- Job: the round locating hole in the tool half of a robot tool changer. A pin on the robot half enters it at every change and fixes the tool sideways in all directions.
- Pin: 14 mm diameter for 8 mm from the robot half's face, then tapering to 10.5 mm at 28 mm, with a 7.5 mm end at 30 mm.
- Coupled, the two halves' faces are 1 mm apart.
- Seat: a 22 mm bore, 16 mm deep with a 0.5 mm lead-in, in an aluminium 7075-T6 body. A 15 mm hole runs on to 32 mm depth.
- Load: 12.6 kN sideways, from 2,260 N m of torsion on two pins 180 mm apart.
- The pin may arrive 2 mm off centre.
- Play on the pin: no more than 0.03 mm on the diameter.
- Dust and weld spatter; 500 a year.

The pin's parallel part reaches only 7 mm into the tool half, and a 1 mm lead-in leaves 6 mm of contact. That puts 12,600 / (14 x 6) = 150 MPa on the bore, and the pin slides in at every change, so the bushing is 420 stainless, turned, hardened and ground inside and out.

The bore is 14.03 mm. The outside is 22.06 mm, a 0.06 mm press fit in the aluminium, which I expect to close the bore by about half its play. The 4 mm wall spreads the load over the 14.5 mm of length that bears on the seat, between its lead-in and the bushing's end taper: 12,600 / (22 x 14.5) = 39 MPa on average in the soft body.

The 1 mm chamfer opens the mouth to 16 mm. With the pin's 7.5 mm end, that catches an error of 4 mm, twice what is asked. At the far end, the outside tapers by 0.5 mm over 1 mm so that the bushing starts straight in its seat.

The model, in CadQuery:

```python
"""Bushing."""

import cadquery as cq

LEAD_IN = 0.5
PRESS = 0.06
PIN_D = 14
BUSH_D = 22
BUSH_LENGTH = 16
BUSH_PLAY = 0.03

BUSH_R, BUSH_BORE_R = (BUSH_D + PRESS) / 2, (PIN_D + BUSH_PLAY) / 2
BUSH_SECTION = [(BUSH_BORE_R + 2 * LEAD_IN, 0), (BUSH_R, 0), (BUSH_R, 2 * LEAD_IN - BUSH_LENGTH), (BUSH_R - LEAD_IN, -BUSH_LENGTH),
                (BUSH_BORE_R, -BUSH_LENGTH), (BUSH_BORE_R, -2 * LEAD_IN)]

result = cq.Workplane("XZ").polyline(BUSH_SECTION).close().revolve(360, (0, 0, 0), (0, 1, 0))
```
